Copper wires at 220 V lie in the slots of an earthed steel motor core, and this part keeps them off the steel. The core is 62 mm long. Each slot has a round floor of 3.7 mm radius that runs into two straight sides, each 4.9 mm long and closing toward the mouth at 11.25° to the slot's centre line. The wires turn sharply round the core's end faces. A separate channel closes the mouth later and must lap inside this part. The winding is varnished, and a cut-out limits it to 130 °C. The yearly need is 48,000.

The job calls for a thin, tough insulator that takes up little of the slot, so I use 0.25 mm polyester film. It suits a winding of 130 °C, though without margin above the cut-out.

The blank is a plain rectangle, die cut and rolled into a U that follows floor and sides. It springs against the steel and stays put until the varnish bonds it. Both edges stop at the mouth, where the closing channel laps inside them.

The length is 66 mm, so 2 mm stands out at each end of the core. Without these cuffs the wires would bend over the bare edge of the end sheets.

The model, in CadQuery:

```python
"""Slot liner."""

import math
import cadquery as cq

CORE_L = 62
SLOTS, SLOT_FROM, SLOT_CENTRE, SLOT_R, LINER_T, LINER_CUFF = 16, 22.2, 27.7, 3.7, 0.25, 2
SLOT_FLANK = (SLOT_CENTRE - SLOT_FROM) / math.cos(math.pi / SLOTS) - SLOT_R * math.tan(math.pi / SLOTS)
LINER_L = CORE_L + 2 * LINER_CUFF


def slot_wall(r):
    """The wall of a stator slot along x: a round floor of radius r between parallel teeth."""
    c, s = math.cos(math.pi / SLOTS), math.sin(math.pi / SLOTS)
    x, y = SLOT_CENTRE - r * s, r * c
    mouth_x, mouth_y = x - SLOT_FLANK * c, y - SLOT_FLANK * s
    return [(mouth_x, -mouth_y), (x, -y), (SLOT_CENTRE + r, 0), (x, y), (mouth_x, mouth_y)]


outer, inner = slot_wall(SLOT_R), slot_wall(SLOT_R - LINER_T)
result = (
    cq.Workplane("XY")
    .moveTo(*outer[0])
    .lineTo(*outer[1])
    .threePointArc(outer[2], outer[3])
    .lineTo(*outer[4])
    .lineTo(*inner[4])
    .lineTo(*inner[3])
    .threePointArc(inner[2], inner[1])
    .lineTo(*inner[0])
    .close()
    .extrude(LINER_L)
)
```
